Inside a truck's tiller head, something must carry the thumb-throttle unit and a circuit board above the end of the steel arm, and anchor the plastic head. Heights are from the arm's top end.

- The arm is an 80 × 50 mm box section with 3 mm walls and 3 mm inner corner radii. The part may sit inside it, against the rear wall.
- The head's M5 screws come through that wall from behind, at ±28 mm, heights -56 and -10. A 400 N push on the grips, 110 mm above the arm's end, pulls on the upper pair with about 1.4 kN.
- Throttle unit: 36 mm wide, with two M4 threads in its back at ±9 mm, height 143.
- Circuit board: 60 × 70 mm, centred at height 50, with M3 screws on a 52 × 62 mm pattern.
- A 16 mm push button sits in the head's back, on the centre line at height 40. Its body ends 8 mm behind the plane of the rear wall's inner face, and its terminals need room beyond that.
- 300 a year.

A flat strip can do all three jobs if it runs up out of the arm. It is 5 mm S235, laser-cut, then drilled and tapped in a jig, and welded inside the arm's rear wall.

The lower part is 68 mm wide, so it clears the arm's inner corner radii. It reaches 66 mm down into the arm and backs the 3 mm wall where the head is fixed. The four M5 threads are in the spine: 5 mm is one diameter of thread, where the wall alone would give 3. Each upper screw sees about 0.7 kN.

Above the arm the same width carries the board on four M3 threads. From height 88 the strip narrows to 36 mm, the width of the throttle unit, and ends at 159. The unit is screwed on from behind through two Ø4.5 holes. A Ø24 hole at height 40 gives the push button's terminals room.

The part in FreeCAD (millimetres):

```python
"""Head spine, lying flat: y is the height above the floor with the tiller upright, the arm's end is at y = 1150, and z = 0 is the face against the arm's rear wall."""

import FreeCAD as App
import Part
from FreeCAD import Vector

SIDES = (-1, 1)
CLEAR = {3: 3.4, 4: 4.5, 5: 5.5, 6: 6.6, 8: 9.0, 10: 11.0, 12: 13.5}
TILLER_W = 80
TILLER_T = 3
SHELL_FIXINGS = [(s * 28, z) for z in (1094, 1140) for s in SIDES]
TILLER_BUTTONS = [(-76, 1166), (76, 1166), (0, 1190)]
THROTTLE_Z = 1293
SPINE_T = 5
TILLER_BOARD = (60, 70)
TILLER_BOARD_Z = 1200
BOARD_INSET = 4


def corners_of(origin, length, width):
    return [(origin[0] + a * length / 2, origin[1] + b * width / 2) for a in SIDES for b in SIDES]


def plate(*corners):
    """A plate SPINE_T thick through corners (u, v, radius)."""
    points = [Vector(u, v, 0) for u, v, radius in corners]
    solid = Part.Face(Part.makePolygon(points + points[:1])).extrude(Vector(0, 0, SPINE_T))
    for u, v, radius in corners:
        middle = Vector(u, v, SPINE_T / 2)
        edges = [e for e in solid.Edges if e.CenterOfMass.distanceToPoint(middle) < 0.001]
        solid = solid.makeFillet(radius, edges)
    return solid


def mirrored(*corners, axis=1):
    """The corners of one half followed by those of the other, with that coordinate turned round."""
    return [*corners, *[(*c[:axis], -c[axis], *c[axis + 1:]) for c in reversed(corners)]]


def holes(d, points):
    """Round cutters through the plate at these points."""
    return [Part.makeCylinder(d / 2, SPINE_T, Vector(*p, 0)) for p in points]


def board_holes(size, centre=(0, 0)):
    return corners_of(centre, size[0] - 2 * BOARD_INSET, size[1] - 2 * BOARD_INSET)


MODULE_SCREWS, SPINE_HALF = [(s * 9, THROTTLE_Z) for s in SIDES], TILLER_W / 2 - 2 * TILLER_T

part = plate(*mirrored((SPINE_HALF, SHELL_FIXINGS[0][1] - 10, 3), (SPINE_HALF, TILLER_BOARD_Z + 38, 5), (18, TILLER_BOARD_Z + 46, 5), (18, THROTTLE_Z + 16, 5), axis=0))
part = part.cut(holes(3, board_holes(TILLER_BOARD, (0, TILLER_BOARD_Z))) + holes(5, SHELL_FIXINGS) + holes(CLEAR[4], MODULE_SCREWS) + holes(24, [TILLER_BUTTONS[2]]))

result = part
Part.show(result)
```
